A circuit board, 1.6 mm thick, stands inside a rover's hollow spine on two supports, 43.3 mm apart along the spine. You're designing the support; we need 1,000 a year.

Heights are from the inside of the spine's floor, which is 2.29 mm thick with 3.6 mm holes. The side walls carry screws whose heads reach up to 33.1 mm and stick out under the board, so the board must pass above them. The walls' top edge is at 35.7 mm, and the board's underside should stay below it. Both ends take 6-32 screws, 6.35 mm long under the head, one up through the floor and one down through the board. A power plug is pushed in by hand along the spine, with up to 40 N at 40.5 mm height. The rover shakes all day, so each screw is set in its tapped hole with medium thread locker.

The height window is 33.1 to 35.7 mm. At 34.9 mm the board clears the screw heads by 1.8 mm and still sits just inside the wall's edge.

A round post of 6.35 mm 6061-T6 bar is enough. If each post takes half the push as a plain cantilever, 20 × 40.5 = 810 N mm acts at the foot. Round the 3.5 mm thread the section modulus is about 23 mm³, so the stress is 35 MPa.

Each end is tapped 7 mm deep, with the drill going 2.4 mm further for the tap's lead. The screws reach 4.06 mm in through the floor and 4.75 mm through the board, so neither bottoms, and the middle stays solid. Both ends are the same, so it can't be fitted upside down. A small 0.3 mm chamfer keeps the seating face wide. It is turned, faced and tapped from both ends.

CAD program (FreeCAD, mm):

```python
"""Board post."""

import FreeCAD as App
import Part
from FreeCAD import Vector

UNC = 3.5
UNC_PITCH = 0.794
UNC_DRILL = 2.7
STANDOFF_D = 6.35
POST_L = 34.9
POST_THREAD = 7.0

post = Part.makeCylinder(STANDOFF_D / 2, POST_L)
post = post.makeChamfer(0.3, [e for e in post.Edges if isinstance(e.Curve, Part.Circle)])

holes = []
for end, inward in (
    (Vector(0, 0, POST_L), Vector(0, 0, -1)),
    (Vector(0, 0, 0), Vector(0, 0, 1)),
):
    holes.append(Part.makeCylinder(UNC / 2, POST_THREAD, end, inward))  # tapped 6-32
    holes.append(Part.makeCylinder(UNC_DRILL / 2, POST_THREAD + 3 * UNC_PITCH, end, inward))

for hole in holes:
    post = post.cut(hole)

result = post.removeSplitter()
Part.show(result)
```
